To lock a switch at OFF, a fitter swings this lever 20° out of the handle and hangs a padlock with a 6 mm shackle in it. Datum: handle axis on the case wall, x along the grip, z outward, in mm.

- Pivot: 3 mm cross pin at x −2, z 30.5, between lugs 4.4 apart.
- Handle floor: z 17.3 to 19.8, with a 4.8 wide slot from x −14.6 to the hub's edge.
- Fixed bezel: wall at z 14.5 to 17, slot 5.6 wide, x −28.7 to −14.4. The lever enters it only when swung out.
- Return spring: 5.5 diameter at x −11, from z 18.7, 9.3 long at rest.
- At rest, flush within the handle's face at z 38.5. The opening is 6.6 wide; from x 44 to 54.2 it is a recess across the grip, floor at z 34, where the face is 23 wide.
- The shackle must stop the lever from folding back.
- Forced handle: 4.5 N m.
- 3,000 a year.

One rocking lever does the whole job: lifting its long end pushes a nose at the other end into the bezel. I mould it in PA6-GF30, parted along its middle plane, so pin hole and shackle slot need no slide.

- **Nose:** at rest it ends at z 18.1, 1.1 mm clear of the bezel. A 20° swing takes it 7 mm past the bezel's face.
- **Strength:** the nose is 4 mm thick and 7 mm wide, 18.5 mm from the axis. A forced handle loads it with 4500 / 18.5 = 243 N, 2.8 mm from the handle floor that backs it. Bending is 243 × 2.8 / (7 × 4² / 6) = 36 MPa.
- **Shackle slot:** 11 × 6.6 mm, centred at x 32. Swung out, it lifts the shackle clear of the handle's face, and the shackle then keeps the lever from folding back.
- **Finger tab:** 27 mm across, about 2 mm past the grip's face on each side, so a finger can catch it.
- **Spring seat:** a short peg centres the coil.

The model, in build123d:

```python
"""Padlock hasp."""

from build123d import *

CUT = Mode.SUBTRACT
SIDES = (-1, 1)
HUB_Z = 17.3
FACE_Z = 38.5
HASP_W, HASP_START, HASP_HEAD, HASP_END = 6, -6, 44.5, 54
HUB_FLOOR = 19.8
PIVOT = (-2, 30.5)
HASP_SPRING_X = -11
HASP_SEATS = (18.7, 28)
PIN = 3


def rect(x0, y0, x1, y1):
    return [(x0, y0), (x1, y0), (x1, y1), (x0, y1)]


def centred(x, y, w, h):
    return rect(x - w / 2, y - h / 2, x + w / 2, y + h / 2)


def raised(sketch, z0, z1, draft=0, mode=Mode.ADD, on=Plane.XY, blend=0):
    """Extrudes a sketch from z0 to z1, narrowing by the draft, its far edges rounded by the blend."""
    solid = Solid.extrude_taper(sketch.face(), (0, 0, abs(z1 - z0)), draft) if draft else Solid.extrude(sketch.face(), (0, 0, abs(z1 - z0)))
    if blend:
        solid = solid.fillet(blend, solid.edges().group_by(Axis.Z)[-1])
    add(on.offset(z0) * (solid if z1 > z0 else solid.mirror(Plane.XY)), mode=mode)


def pad(points, z0, z1, r=0, **how):
    """A boss or pocket with this outline and corner radius."""
    with BuildSketch() as s:
        Polygon(*points)
        if r:
            fillet(s.vertices(), r)
    raised(s.sketch, z0, z1, **how)


def pegs(places, d, z0, z1, **how):
    """Round bosses or holes."""
    for place in places:
        with BuildSketch() as s, Locations(place):
            Circle(d / 2)
        raised(s.sketch, z0, z1, **how)


top, under, web, seat = FACE_Z - 0.3, FACE_Z - 2.8, PIVOT[1] - 6, HASP_SEATS[1]
tab = ((HASP_HEAD + HASP_END) / 2, (top + under) / 2, HASP_END - HASP_HEAD, top - under)
with BuildPart() as p:
    pad(rect(HASP_START, -HASP_W / 2, HASP_END, HASP_W / 2), under, top)
    for s in SIDES:  # finger tab
        pad(centred(*tab), s * HASP_W / 2, s * 13.5, draft=0.6, on=Plane.XZ)
    fillet(p.edges().filter_by(lambda e: abs(e.center().Y) > 13 and e.center().Z > top - 0.5), 1.8)
    pad([(HASP_START + 0.5, top - 1), (HASP_START + 0.5, seat + 5), (-22.7, seat + 4), (-27.7, HUB_Z + 0.8), (-20.4, HUB_Z + 0.8), (-16.6, seat), (-7, seat), (-5, web),
         (14, web), (15, HUB_FLOOR), (19, HUB_FLOOR), (20, web), (32, web), (HASP_HEAD - 4, web + 2), (HASP_HEAD - 4, top - 1)], -2, 2, r=0.5, on=Plane.XZ)  # nose, heel, foot and web
    pegs([(HASP_SPRING_X, 0)], 3, seat, seat - 1.5, draft=10)
    pegs([PIVOT], PIN + 0.2, -2, 2, mode=CUT, on=Plane.XZ)
    pad(centred(32, PIVOT[1] + 1, 11, 6.6), -2, 2, r=3.2, mode=CUT, on=Plane.XZ)  # for a 6 mm shackle

result = p.part
```
